Under a drone's nose, this housing protects a stereo camera module from rain and holds it square. From the middle of its front face, the lenses sit 50 mm to either side, with 9 mm barrels starting 3 mm back and windows of 12 × 1 mm in front of them; the module's board, 120 × 17 mm, has its front 17 mm back and screws at ±39 mm. Two brackets 12 mm wide land 12.5 mm above centre, with M3 screws at ±30 mm and 7 mm back, and two 3 mm cables come down behind them, 28.7 mm back. A flat lid on 0.7 mm of squeezed foam closes the rear 32 mm back; 150 are needed a year.

The module is loaded from behind, so the housing is an open box, 125 × 22 × 32 mm, with walls of 1.8 mm. Sintered PA12 takes the bosses, slots and window seats in one piece, and 150 a year wouldn't repay a mould.

The front is sunk by 0.5 mm inside a rim. Each window lies in a 12.4 mm seat, flush with that sunk face and glued, so the rim shields the glass from scuffs. Behind it a 9.5 mm hole opens toward the barrel.

Two 8 mm bosses run back to 17 mm and set the module's depth. They carry melted-in M3 inserts.

On top, a raised saddle 92 mm wide gives the brackets a flat seat, with inserts in bosses below it. Two slots, 3.6 mm wide and open to the rear, let finished cables be laid in without threading their plugs through a hole. They are then sealed with silicone.

The model, in CadQuery:

```python
"""Camera housing. Its origin is the middle of the front face."""

import cadquery as cq

GLUE = 0.2  # all round a window, in its bonded seat
INSERT_D, INSERT_L = 4, 4
SKIN = 1.8
CAMERA_W = 125
CAMERA_H = 22
CAMERA_FRONT = -220
CAMERA_BACK = -188
LENS_X = 50
SADDLE_W, SADDLE_T = 92, 1.5
HANGER_X = 30
FOOT_SCREW_Y = -213
MODULE_Y = -203
MODULE_SCREW_X = 39
CAMERA_LEAD_Y = -191.3

CAMERA_DEPTH = CAMERA_BACK - CAMERA_FRONT
MODULE_DEPTH = MODULE_Y - CAMERA_FRONT


def camera_block(y, depth, inset=0):
    return (
        cq.Workplane("XZ", origin=(0, y, 0))
        .rect(CAMERA_W - 2 * inset, CAMERA_H - 2 * inset)
        .extrude(-depth)
        .edges("|Y")
        .fillet(max(5 - inset, 1))
    )


def rods(d, x, y0, y1):
    """A pair of cylinders along Y, one on each side."""
    return (
        cq.Workplane("XZ", origin=(0, y0, 0))
        .pushPoints([(-x, 0), (x, 0)])
        .circle(d / 2)
        .extrude(y0 - y1)
    )


def pillars(d, places, z0, z1):
    return cq.Workplane("XY", origin=(0, 0, z0)).pushPoints(places).circle(d / 2).extrude(z1 - z0)


feet, top = [(x, FOOT_SCREW_Y - CAMERA_FRONT) for x in (-HANGER_X, HANGER_X)], CAMERA_H / 2 + SADDLE_T

saddle = (
    cq.Workplane("XY", origin=(0, 2, 0))
    .box(SADDLE_W, CAMERA_DEPTH - 2, top, centered=(True, False, False))
    .edges("|Z")
    .fillet(1)
)

lead_y = CAMERA_LEAD_Y - CAMERA_FRONT - 1.8
lead_slots = (
    cq.Workplane("XY", origin=(0, (lead_y + CAMERA_DEPTH + 2) / 2, 0))
    .pushPoints([(-HANGER_X, 0), (HANGER_X, 0)])
    .rect(3.6, CAMERA_DEPTH + 2 - lead_y)
    .extrude(top)
    .edges("|Z")
    .fillet(1.7)
)

housing = (
    camera_block(0, CAMERA_DEPTH)
    .faces("<Y")
    .chamfer(1.2)
    .union(saddle)
    .cut(camera_block(2.5, CAMERA_DEPTH, SKIN))
    .cut(camera_block(0, 0.5, 3))  # the sunk front
    .union(pillars(8, feet, top - 7, top))
    .cut(pillars(INSERT_D, feet, top - INSERT_L - 1.5, top))
    .union(rods(8, MODULE_SCREW_X, 2.5, MODULE_DEPTH))
    .cut(rods(INSERT_D, MODULE_SCREW_X, MODULE_DEPTH - 7, MODULE_DEPTH))
    .cut(rods(12 + 2 * GLUE, LENS_X, 0, 1.5))
    .cut(rods(9.5, LENS_X, 0, 2.5))
    .cut(lead_slots)  # a cable is laid in from the rear, behind its bracket, and sealed with silicone
)

result = housing
```
